When our turbomolecular pump is stored or shipped, its outlet has to be closed vacuum-tight. Please design the blank for it.

The outlet is a KF40 flange to ISO 2861, 55 mm across. Between it and the blank sits a standard centring ring, which holds the faces 3.9 mm apart. The ring's lip is 41 mm across and stands 2 mm into each flange, and its O-ring, 42 × 5 mm, seals on the flat face outside the lip. A standard hinged clamp grips both flanges by their backs from 25 mm radius outward; its flanks slope at 15°.

On the tool, the pump may be left evacuated under a closed inlet valve, so the blank can have 1 bar on its outer side. It is taken off and refitted at every service, and its inner face must be as clean as the pump. One goes with each pump, 400 a year.

Ring and clamp set the blank's rim, so I chiefly choose the middle. It is turned from 304 bar: the sealing face comes out smooth and round, and stays free of rust between services.

The rim is 55 mm across and 3 mm thick at its edge. From there the back rises at 15°, so the clamp's flanks wedge the blank onto the O-ring. On the inner side a recess of 41.2 × 2.5 mm takes the ring's lip with 0.1 mm of play all round and 0.5 mm in depth.

The slope ends above the recess's edge, where the blank is 4.85 mm thick, and the back is flat from there. This leaves 2.35 mm of steel across the middle. With 1 bar outside, it bends as a simply supported disc with 1.24 × 0.1 × 20.6² / 2.35² = 9.5 MPa, so it needs no ribs or thicker centre.

The model, in OpenSCAD:

```openscad
// Blank flange.

$fn = 192;

EDGE = 0.3;
KF_R = 27.5;
KF_RIM = 3;
KF_TAPER = 15;
KF_RECESS_R = 20.6;
KF_RECESS_H = 2.5;

// Thickness of a KF flange at a radius.
function kf_back(r) = KF_RIM + (KF_R - r) * tan(KF_TAPER);

rotate_extrude()
    polygon([
        [0, KF_RECESS_H],
        [KF_RECESS_R, KF_RECESS_H],
        [KF_RECESS_R, EDGE],
        [KF_RECESS_R + EDGE, 0],
        [KF_R - EDGE, 0],
        [KF_R, EDGE],
        [KF_R, KF_RIM],
        [KF_RECESS_R, kf_back(KF_RECESS_R)],
        [0, kf_back(KF_RECESS_R)]
    ]);
```
